We need the driving gear and shaft of a hydraulic pump, 3,000 a year. All positions run along the shaft from the middle of the gear's width, forward positive.

- It meshes at 45 mm centres with an equal gear: 11 teeth, module 4, 25°, profile shift 0.13, tips 52.92, width 42.
- It turns in two plain bushes, 25 bore, from 27.65 to 52.65 on either side. Between gear and bush lies a 6 mm plate with a 26 mm hole, chamfered 1.5 toward the gear.
- A lip seal for a 25 mm shaft sits from 67.65 to 74.65; the housing ends at 81.65.
- The hub has a 1:5 taper, 25 at the large end and 26 long, a 5 by 6.5 half-moon key and an M16 × 1.5 nut. It must clear the housing by at least 2.5.

Each bush takes 18 kN, and the hub brings 180 N·m one way at up to 2,400 rpm, in oil at 90 °C.

A gear keyed to a separate 25 mm shaft would have only 5 mm of wall under its teeth, less the keyway, so teeth, journals and taper are one piece of 16MnCr5. It is turned, hobbed, case-hardened and ground; keyseat and thread stay soft.

The journals are 24.96 mm, which gives 0.04 mm of play in the bushes. They lie under the 35 mm root, so the hob runs out freely. An R2 fillet joins them to the gear's side and clears the plate's chamfer. Where it meets the journal, bending is 18,000 N × 17.15 mm / 1,527 mm³ = 202 MPa, before the notch effect.

The taper starts at 84.65, 3 mm outside the housing, and ends inside the hub, so the nut clamps the hub. The keyseat is 4.5 mm deep and leaves a whole circle of about 19 mm, where 180 N·m gives about 130 MPa of shear.

The case is 0.7 mm deep, because the tooth tips are only 1.4 mm wide: a deeper case would leave less of the tooth with a soft core.

The model, in FreeCAD:

```python
"""Drive gear."""

import math
import FreeCAD as App
import Part
from FreeCAD import Vector

MODULE, TEETH, PRESSURE_ANGLE, SHIFT, GEAR_WIDTH = 4, 11, 25, 0.13, 42
POCKET_D = 53
BACKLASH = 0.2
ROOT_R = 1.6
PITCH_D = MODULE * TEETH
TIP_D, ROOT_D = POCKET_D - 0.08, PITCH_D - 2 * MODULE * (1.25 - SHIFT)  # the tips bed in on the inlet side
BUSH_BORE = 25
JOURNAL_D, JOURNAL_L, JOURNAL_CHAMFER = BUSH_BORE - 0.04, 32.5, 1
JOURNAL_R, CENTRE_HOLE_D = 2, 5  # the fillet to the gear's side bears 310 MPa of bending at 175 bar
PLATE_T = 6
SIDE_GAP, BACK_GAP = 0.04, 0.11  # before and behind each plate
POCKET_DEPTH = GEAR_WIDTH + 2 * (SIDE_GAP + PLATE_T + BACK_GAP)
GEAR_Z = -POCKET_DEPTH / 2
FLANGE_Z = 45
PILOT_H = 9.5
PILOT_Z = FLANGE_Z + PILOT_H
TAPER, TAPER_L, HUB_GAP = 1 / 5, 24, 3  # a hub stays so far off the pilot's face
TAPER_START = PILOT_Z + HUB_GAP - GEAR_Z
TAPER_END, TAPER_D = TAPER_START + TAPER_L, JOURNAL_D - TAPER * TAPER_L
STUD_D = 16
STUD_L = 14.5
NECK_D, NECK_L = 13.7, 3  # the thread's relief
KEY_PROUD, KEY_Z = 2, TAPER_START + 6
KEY_W, KEY_H, KEY_D = 5, 6.5, 16
KEYSEAT_W = KEY_W - 0.02  # P9
KEY_CENTRE = (JOURNAL_D - TAPER * (KEY_Z - TAPER_START)) / 2 + KEY_PROUD - KEY_H + KEY_D / 2


def polar(r, angle):
    return Vector(r * math.cos(angle), r * math.sin(angle), 0)


def tooth_gaps():
    """The gaps between involute teeth; a tooth points along +x."""
    alpha = math.radians(PRESSURE_ANGLE)
    base = PITCH_D / 2 * math.cos(alpha)
    width = MODULE * (math.pi / 2 - 2 * SHIFT * math.tan(alpha)) + BACKLASH / 2

    def half(r):
        roll = math.acos(base / max(r, base))
        return width / PITCH_D + math.tan(roll) - roll - math.tan(alpha) + alpha

    def flank(r, way):
        return polar(r, way * half(r))

    radii = [base + (POCKET_D / 2 + 0.5 - base) * (k / 6) ** 2 for k in range(7)]

    # the root fillets run from the radial part of each flank to the root circle
    fillet_centre = ROOT_D / 2 + ROOT_R
    fillet_start = math.sqrt(fillet_centre**2 - ROOT_R**2)
    fillet_end = half(base) - math.asin(ROOT_R / fillet_centre)
    fillet_middle = (half(base) + fillet_end) / 2 + 3 * math.pi / 4  # seen from the fillet's centre

    def side(way):
        """The edges of one side of the gap, from the outside to the root circle."""
        involute = Part.BSplineCurve()
        involute.interpolate([flank(r, way) for r in radii[::-1]])
        radial = Part.LineSegment(flank(base, way), flank(fillet_start, way))
        fillet = Part.Arc(
            flank(fillet_start, way),
            polar(fillet_centre, way * fillet_end) + polar(ROOT_R, way * fillet_middle),
            polar(ROOT_D / 2, way * fillet_end),
        )
        return [involute.toShape(), radial.toShape(), fillet.toShape()]

    root = Part.Arc(polar(ROOT_D / 2, fillet_end), Vector(ROOT_D / 2, 0, 0), polar(ROOT_D / 2, -fillet_end))
    outside = Part.Arc(flank(radii[-1], -1), Vector(radii[-1], 0, 0), flank(radii[-1], 1))
    outline = Part.Wire([*side(1), root.toShape(), *side(-1)[::-1], outside.toShape()])
    gap = Part.Face(outline).extrude(Vector(0, 0, GEAR_WIDTH)).translated(Vector(0, 0, -GEAR_WIDTH / 2))
    return [gap.rotated(Vector(0, 0, 0), Vector(0, 0, 1), (k + 0.5) * 360 / TEETH) for k in range(TEETH)]


def journal():
    """A gear blank's outline from the end of a plain journal to the tooth tips: (diameter, z)."""
    face, end = GEAR_WIDTH / 2, GEAR_WIDTH / 2 + JOURNAL_L
    return [(JOURNAL_D - 2 * JOURNAL_CHAMFER, end), (JOURNAL_D, end - JOURNAL_CHAMFER), (JOURNAL_D, face), (TIP_D, face)]


def drive_end():
    """The same for the drive side, with thread, neck and taper."""
    end = TAPER_END + STUD_L
    return [(NECK_D, end), (STUD_D, end - (STUD_D - NECK_D) / 2), (STUD_D, TAPER_END + NECK_L), (NECK_D, TAPER_END + NECK_L),
            (NECK_D, TAPER_END), (TAPER_D, TAPER_END), (JOURNAL_D, TAPER_START), *journal()[2:]]


def gear_shaft(front):
    cone = CENTRE_HOLE_D / 2 / math.tan(math.radians(30))
    front, rear = [[(0, end[0][1] - cone), (CENTRE_HOLE_D, end[0][1]), *end] for end in (front, journal())]
    outline = front + [(d, -z) for d, z in rear[::-1]]
    points = [Vector(d / 2, 0, z) for d, z in outline]
    profile = Part.Face(Part.makePolygon(points + points[:1]))
    shaft = profile.revolve(Vector(0, 0, 0), Vector(0, 0, 1), 360)
    reach, height = JOURNAL_D / 2 + 1, GEAR_WIDTH / 2 + 1
    corners = [e for e in shaft.Edges if all(v.X < reach and abs(v.Z) < height for v in e.Vertexes)]
    shaft = shaft.makeFillet(JOURNAL_R, corners)
    return shaft.cut(tooth_gaps()).removeSplitter()


keyseat = Part.makeCylinder(KEY_D / 2, KEYSEAT_W, Vector(KEY_CENTRE, -KEYSEAT_W / 2, KEY_Z), Vector(0, 1, 0))

result = gear_shaft(drive_end()).cut(keyseat)
Part.show(result)
```
